The operator of a gear hobber sets tooth depth with a hand crank and needs a dial on the crank's shaft to read it. One turn moves the slide 7 mm; he wants to read 0.1 mm and to set zero wherever he likes.

The shaft has a 30 mm seat that starts at a 35 mm shoulder and runs 179 mm outward. A fixed post, 14 mm in diameter, stands beside it with its centre 62 mm from the shaft's axis. The post's end carries a 1.5 mm wide mark and lies 22 mm outward from the shoulder. The case wall is 20 mm behind the shoulder.

There is no load beyond handling. Fingers and rags will be oily. Make 30 a year.

Seven millimetres a turn at 0.1 mm a mark means 70 marks. The post leaves 55 mm of radius, so the dial is 108 mm in diameter and passes it with 1 mm to spare. At the rim the marks are π × 108 / 70 = 4.8 mm apart, wide enough to read by eye.

The disc is 22 mm thick, which brings its face level with the post's end. The marks are on that face, 10 mm long from the rim inward, 1.5 mm wide to match the post's mark, and 0.5 mm deep so that they survive wiping.

A 54 mm hub continues outward to 44 mm. An M8 set screw in it, 34 mm from the shoulder, can be reached in front of the disc. Slackening it frees the dial for zeroing. Bare, its point would bruise the seat each time and the burr would bind the bore, so a brass pad, 6 mm in diameter and 2 mm thick, lies under it. The hub's wall is 12 mm thick, so a screw 10 mm long ends flush with the outside.

It is turned from C45 with a 30 mm bore, and the marks and figures are engraved on a mill.

Without figures the 70 marks are all alike, and he can find no zero and must count up to 69 marks to read a depth. So the figures 0 to 6, one for each millimetre, stand just inside every tenth mark. They are 5 mm high and as deep as the marks, in strokes 0.8 mm wide. With a gap of 1.5 mm to the mark they take 6.5 mm of the 17 mm that the face has down to the hub. The crank turns clockwise to move the slide in, so they rise anticlockwise.

The part in FreeCAD (millimetres):

```python
"""Infeed dial."""

import FreeCAD as App
import Part
from FreeCAD import Vector

STUB_D = 30
SCREW_LEAD = 7
Y, Z = Vector(0, 1, 0), Vector(0, 0, 1)


def turned(profile):
    """A profile (radius, z), revolved about z."""
    points = [Vector(r, 0, z) for r, z in profile]
    return Part.Face(Part.makePolygon(points + points[:1])).revolve(Vector(0, 0, 0), Z, 360)


def set_screw_hole(z, r):
    """M8, a quarter turn from the first mark; a brass pad lies under the screw."""
    return Part.makeCylinder(8 / 2, r + 1, Vector(0, 0, z), Y)


DIAL = (108, 22)
HUB = (54, 44)
EDGE = 1
DIAL_TICKS = 10 * SCREW_LEAD
TICK = (10, 1.5, 0.5)
FIGURE = (5, 3, 0.8, 1.5)  # high, wide, width of a stroke, gap to the mark
STROKES = [  # of the figures 0 to 6, about their middle: from left and low, to right and high
    [(-1, -1, 1, -1), (-1, 1, 1, 1), (-1, -1, -1, 1), (1, -1, 1, 1)],
    [(-1, -1, 1, -1), (0, -1, 0, 1), (-1, 1, 0, 1)],
    [(-1, 1, 1, 1), (1, 0, 1, 1), (-1, 0, 1, 0), (-1, -1, -1, 0), (-1, -1, 1, -1)],
    [(-1, 1, 1, 1), (-1, 0, 1, 0), (-1, -1, 1, -1), (1, -1, 1, 1)],
    [(-1, 0, -1, 1), (-1, 0, 1, 0), (1, -1, 1, 1)],
    [(-1, 1, 1, 1), (-1, 0, -1, 1), (-1, 0, 1, 0), (1, -1, 1, 0), (-1, -1, 1, -1)],
    [(-1, 1, 1, 1), (-1, -1, -1, 1), (-1, 0, 1, 0), (1, -1, 1, 0), (-1, -1, 1, -1)],
]

long, wide, deep = TICK
bore_r, dial_r, hub_r = STUB_D / 2, DIAL[0] / 2, HUB[0] / 2
dial = turned([
    (bore_r, 0),
    (dial_r - EDGE, 0),
    (dial_r, EDGE),
    (dial_r, DIAL[1]),
    (hub_r, DIAL[1]),
    (hub_r, HUB[1] - EDGE),
    (hub_r - EDGE, HUB[1]),
    (bore_r, HUB[1]),
])
dial = dial.cut(set_screw_hole(34, 27))

# One tick, round at its inner end and open at the rim
floor = DIAL[1] - deep
inner, outer = dial_r - long, dial_r + 1
a = Vector(inner + wide / 2, wide / 2, floor)
b = Vector(outer, wide / 2, floor)
c = Vector(outer, -wide / 2, floor)
d = Vector(inner + wide / 2, -wide / 2, floor)
tick_wire = Part.Wire([
    Part.LineSegment(a, b).toShape(),
    Part.LineSegment(b, c).toShape(),
    Part.LineSegment(c, d).toShape(),
    Part.Arc(d, Vector(inner, 0, floor), a).toShape(),
])
tick = Part.Face(tick_wire).extrude(Vector(0, 0, 2 * deep))
dial = dial.cut([tick.rotated(Vector(0, 0, 0), Z, 360 * k / DIAL_TICKS) for k in range(DIAL_TICKS)])

# A figure for each millimetre, with its head to the rim; the cutter rounds the corners, which are drawn square
high, broad, line, gap = FIGURE
up, across, middle = (high - line) / 2, (broad - line) / 2, inner - gap - high / 2
for k, strokes in enumerate(STROKES):
    bars = [
        Part.makeBox((v1 - v0) * up + line, (u1 - u0) * across + line, 2 * deep,
                     Vector(middle + v0 * up - line / 2, -u1 * across - line / 2, floor))
        for u0, v0, u1, v1 in strokes
    ]
    figure = bars[0].fuse(bars[1:]).removeSplitter()
    dial = dial.cut(figure.rotated(Vector(0, 0, 0), Z, 360 * k / SCREW_LEAD))

result = dial
Part.show(result)
```
